- Front shell of a benchtop laboratory instrument; 1,200 a year, wiped with 70% ethanol.
- Datum in mm: middle x = 0, rear edge y = 0 (forward negative), bench z = 0.
- Cover behind: 1.2 sheet, 380 wide, z 19 to 395, corners R25, slid on from the rear.
- Steel frame at y = 0, screw holes at x ±168, z 115, 225, 355.
- Dark sheet 373 × 288 × 4, R22, centre z 248, 1 proud of a face that leans back 6° to y −16 at the top.
- Drawer fronts 97.2 × 48.6 pass at x 0, ±98, z 208; light bars 84 × 3 at z 255. Foam of the touch keys, 10 × 12, passes at x 0, ±98, z 271 and at (140, 145).
- Key board on y −17.5, screws at x ±49, ±140, z 271; USB board on y −17.6, screws at (164, 137), (152, 161), socket facing right at y −12.5, z 151.
- A lower panel fills y below −12, z below 86.
- Feet Ø38 at x ±127.5, y 15.5.
- Cooling air enters low down.

A curved chin, air slots and a dozen screw points in one shell call for injection moulding, in flame-retardant PC-ABS. The wall is 3 mm with 0.6° of draft, and everything but the USB recess draws straight forward or back; that recess needs one slide. A plain pad behind the recess would drag on the mould over 36 mm, so its inner face and its lower and upper ends lean 0.6° as well, 0.4 mm each, to x 185.9, z 134.4 and z 167.6 at the rear edge. That leaves at least 1.7 mm of plastic behind the recess.

The dark sheet lies in a pocket 3 mm deep, with 0.4 to 0.5 mm of play on each side at the pocket's floor. The pocket's walls run straight forward while the face leans, so the play above the sheet narrows to 0.2 mm at the mouth. The sheet hides what is behind it. I use that for the six frame bosses. They are long, so they are cored from the front as well, up to 2 mm from the screw's pilot hole. This keeps their walls thin without marks that show.

Lips 1.5 mm thick reach 3 mm behind the rear edge, 0.3 mm inside the cover's sheet, and locate it as it slides on. One opening serves all three drawer fronts. Fifty-five slots in the hollow chin, at 6 mm pitch, let air in where the face above shades them. Two notches of 20 mm radius clear the feet.

CAD program (FreeCAD, mm):

```python
"""Bezel."""

import math
import FreeCAD as App
import Part
from FreeCAD import Vector

X, Y, Z = Vector(1, 0, 0), Vector(0, 1, 0), Vector(0, 0, 1)
SIDES = (-1, 1)
WIDTH = 380
BOTTOM = 19
TOP = 395
CORNER = 25
SKIN, SEAM, WALL, DRAFT = 1.2, 0.3, 3, 0.6  # cover sheet, gap at seams, moulded wall, its draft
LEAN, BROW_Y, CHIN_Z, CHIN_R = 6, -16, 70, 33  # the face leans back to the brow; the hollow chin starts at CHIN_Z
POD_Z = 126  # centre of the face's lower corners
PANEL_FRONT, PANEL_BACK, PANEL_TOP, EDGE_R = -25, -12, 86, 3  # the blend of the panel's edge runs on up the chin
VENTS, VENT_PITCH, VENT_SIZE, VENT_Z = 55, 6, (3.2, 7), 95
FASCIA_SIZE, FASCIA_R, FASCIA_T, FASCIA_Z, PROUD = (373, 288), 22, 4, 248, 1
LANE, FRONT_Z, FRONT_SIZE, FRONT_R = 98, 208, (97.2, 48.6), 5
LANES = (-LANE, 0, LANE)
OPENING = (2 * LANE + FRONT_SIZE[0] + 2, FRONT_SIZE[1] + 2.4)
BAR_SIZE, BAR_Z = (84, 3), 255
KEY_Z, POWER_KEY = 271, (140, 145)
FOAM_SIZE = (10, 12)
USB_Y, USB_Z, USB_RECESS, USB_MOUTH = -12.5, 151, (17, 27.5), (7.6, 15.2)
FOOT_X, FOOT_Y, FOOT_D, FOOT_H = 127.5, 15.5, 38, BOTTOM + SKIN
STEEL = 2
PCB = 1.6
BOSS_X = 168


def seat(at, up, along=X):
    return App.Placement(Vector(*at), App.Rotation(along, up.cross(along), up, "ZXY"))


def pos(x, y, z):
    return App.Placement(Vector(x, y, z), App.Rotation())


def turned(place):
    return place * App.Placement(Vector(), App.Rotation(X, 180))


def board_screws(place, holes):
    """The seats of a board's screws."""
    return [place * pos(x, y, PCB) for x, y in holes]


def on_face(x, z, out=0):
    """A place on the bezel's leaning face."""
    lean = math.radians(LEAN)
    at = (x, BROW_Y - (TOP - z) * math.tan(lean), z)
    return seat(at, Vector(0, -math.cos(lean), math.sin(lean))) * pos(0, 0, out)


KEY_SCREWS = board_screws(seat((0, -17.5, 263), Y, -X), [(x, 8) for x in (-140, -49, 49, 140)])
USB_SCREWS = board_screws(seat((156, USB_Y - 3.5 - PCB, USB_Z - 2), Y, -X), [(-8, -12), (4, 12)])
BEZEL_SCREWS = [seat((s * BOSS_X, STEEL, z), Y) for s in SIDES for z in (115, 225, 355)]


def nearest(shapes, point):
    return min(shapes, key=lambda s: s.distToShape(Part.Vertex(point))[0])


def rounded(place, width, height, r):
    """The outline of a rounded rectangle about a place."""
    w, h = width / 2, height / 2
    wire = Part.Wire([
        Part.makeCircle(r, Vector(w - r, h - r, 0), Z, 0, 90),
        Part.makeLine(Vector(w - r, h, 0), Vector(r - w, h, 0)),
        Part.makeCircle(r, Vector(r - w, h - r, 0), Z, 90, 180),
        Part.makeLine(Vector(-w, h - r, 0), Vector(-w, r - h, 0)),
        Part.makeCircle(r, Vector(r - w, r - h, 0), Z, 180, 270),
        Part.makeLine(Vector(r - w, -h, 0), Vector(w - r, -h, 0)),
        Part.makeCircle(r, Vector(w - r, r - h, 0), Z, 270, 360),
        Part.makeLine(Vector(w, r - h, 0), Vector(w, h - r, 0)),
    ])
    wire.Placement = place
    return wire


def slot(place, length, width):
    """The outline of a slot about a place."""
    r = width / 2
    x = length / 2 - r
    wire = Part.Wire([
        Part.makeCircle(r, Vector(x, 0, 0), Z, -90, 90),
        Part.makeLine(Vector(x, r, 0), Vector(-x, r, 0)),
        Part.makeCircle(r, Vector(-x, 0, 0), Z, 90, 270),
        Part.makeLine(Vector(-x, -r, 0), Vector(x, -r, 0)),
    ])
    wire.Placement = place
    return wire


def drafted(place, size, r, height, taper=DRAFT):
    """A rounded block that narrows from place upward."""
    d = height * math.tan(math.radians(taper))
    if size is None:
        cone = Part.makeCone(r, r - d, height)
        cone.Placement = place
        return cone
    base = rounded(place, size[0], size[1], r)
    end = rounded(place * pos(0, 0, height), size[0] - 2 * d, size[1] - 2 * d, r - d)
    return Part.makeLoft([base, end], True, True)


def housing_form(inset=0, sunk=0):
    """The front of the housing, inset all round and sunk at the face."""
    side = WIDTH / 2 - CORNER
    r = CHIN_R + inset
    y = PANEL_FRONT - CHIN_R
    arc = Part.Arc(Vector(side, y + r, CHIN_Z), Vector(side, y, CHIN_Z + r), Vector(side, y - r, CHIN_Z)).toShape()
    lines = Part.makePolygon([
        Vector(side, y - r, CHIN_Z),
        Vector(side, y - r, -20),
        Vector(side, y + r, -20),
        Vector(side, y + r, CHIN_Z),
    ])
    chin = Part.Face(Part.Wire([arc] + lines.Edges))
    corner = chin.revolve(Vector(side, 0, POD_Z), -Y, 90)
    middle = chin.extrude(Vector(-2 * side, 0, 0))
    hollow = middle.multiFuse([corner, corner.mirror(Vector(), X)]).removeSplitter()

    size = (WIDTH - 2 * inset, TOP - BOTTOM - 2 * inset)
    form = drafted(seat((0, 0, (TOP + BOTTOM) / 2), -Y), size, CORNER - inset, 50)
    front = Part.makeBox(2 * WIDTH, 2 * TOP, 100, Vector(-WIDTH, -TOP, 0))
    front.Placement = on_face(0, TOP, -sunk)
    return form.cut(front).cut(hollow).removeSplitter()


def housing_room(sunk=0):
    """The inside of the housing's front, its corners rounded with half the wall."""
    room = housing_form(WALL, sunk + WALL)
    face = nearest(room.Faces, on_face(0, FASCIA_Z).Base)
    walls = [f for f in room.Faces if any(v.Y > -1 for v in f.Vertexes)]
    rim = [e for f in walls for e in f.Edges if all(v.Y < -1 for v in e.Vertexes)]
    rim += face.Edges
    return room.makeFillet(WALL / 2, [e for e in room.Edges if any(e.isSame(r) for r in rim)])


def panel_zone():
    """The room that the lower panel takes in the housing's front."""
    back, top = PANEL_BACK, PANEL_TOP
    side = Part.makePolygon([
        Vector(-WIDTH, back, 0),
        Vector(-WIDTH, back, top),
        Vector(-WIDTH, back - 60, top + 60 * math.tan(math.radians(DRAFT))),
        Vector(-WIDTH, back - 60, 0),
        Vector(-WIDTH, back, 0),
    ])
    zone = Part.Face(side).extrude(Vector(2 * WIDTH, 0, 0))
    return zone.makeFillet(3, [nearest(zone.Edges, Vector(0, back, top))])


def bosses(screws, thickness, length):
    return [drafted(p * pos(0, 0, -thickness - length), None, 3.6, length) for p in screws]


def pilots(screws, thickness, depth):
    """Cored holes for thread-forming screws that come through a plate."""
    return [drafted(turned(p * pos(0, 0, -thickness)), None, 1.22, depth) for p in screws]


def usb_recess():
    place = seat((WIDTH / 2, USB_Y, USB_Z), -X, Y)
    recess = drafted(place, USB_RECESS, 6, 2.4, 45)
    mouth = Part.Face(rounded(place, USB_MOUTH[0], USB_MOUTH[1], 0.8)).extrude(Vector(-4.5, 0, 0))
    return recess.fuse(mouth)


def foot_room():
    height = 2 * (FOOT_H + 4)
    return [Part.makeCylinder(FOOT_D / 2 + 1, height, Vector(s * FOOT_X, FOOT_Y, -height / 2)) for s in SIDES]


sunk = FASCIA_T - PROUD
outside = housing_form()
zone = panel_zone()

inside = bosses(BEZEL_SCREWS, STEEL, 44) + bosses(KEY_SCREWS + USB_SCREWS, PCB, 28)
inside.append(drafted(seat((WIDTH / 2 - 3.25, -42, USB_Z), Y), (2.5, 34), 0.8, 42))  # pad behind the USB recess
inside = Part.makeCompound(inside).common(outside)

bezel = outside.cut(zone).removeSplitter()
bezel = bezel.makeFillet(
    EDGE_R, [nearest(bezel.Edges, Vector(s * WIDTH / 2, PANEL_FRONT - 4, PANEL_TOP + 15)) for s in SIDES]
)
bezel = bezel.cut(housing_room(sunk))
bezel = bezel.fuse(inside.cut(zone)).removeSplitter()

fascia = Part.Face(rounded(on_face(0, FASCIA_Z, -sunk), FASCIA_SIZE[0] + 0.8, FASCIA_SIZE[1] + 1, FASCIA_R + 0.4))
bezel = bezel.cut(fascia.extrude(Vector(0, -(sunk + 2), 0)))

# lips under the cover's edge
lip = WALL - SKIN - SEAM
lips = [Part.makeBox(WIDTH - 2 * CORNER, 3, lip, Vector(CORNER - WIDTH / 2, 0, TOP - WALL))]
for s in SIDES:
    for z in (90, 220):
        x = s * (WIDTH - SKIN - SEAM - WALL) / 2
        lips.append(Part.makeBox(lip, 3, 80, Vector(x - lip / 2, 0, z - 40)))
bezel = bezel.multiFuse(lips).removeSplitter()

openings = [rounded(seat((0, 0, FRONT_Z), -Y), OPENING[0] + 3, OPENING[1] + 3, FRONT_R + 1)]
openings += [slot(seat((x, 0, BAR_Z - 0.4), -Y), BAR_SIZE[0] + 1, BAR_SIZE[1] + 1.4) for x in LANES]
openings += [
    rounded(seat((x, 0, z), -Y), FOAM_SIZE[0] + 2, FOAM_SIZE[1] + 2, 1)
    for x, z in [(x, KEY_Z) for x in LANES] + [POWER_KEY]
]
bezel = bezel.cut([Part.Face(w).extrude(Vector(0, -50, 0)) for w in openings])

vents = [
    drafted(seat(((k - (VENTS - 1) / 2) * VENT_PITCH, -45, VENT_Z), Y), VENT_SIZE, 1, 23)
    for k in range(VENTS)
]
bezel = bezel.cut(vents)
bezel = bezel.cut(usb_recess())
bezel = bezel.cut(foot_room())
bezel = bezel.cut(pilots(BEZEL_SCREWS, STEEL, 9))
bezel = bezel.cut(pilots(KEY_SCREWS + USB_SCREWS, PCB, 9))
bezel = bezel.cut([drafted(p * pos(0, 0, -50), None, 2.2, 37) for p in BEZEL_SCREWS])
bezel = bezel.cut([drafted(p * pos(0, 0, -30), None, 2.2, 18) for p in USB_SCREWS])

result = bezel.removeSplitter()
Part.show(result)
```
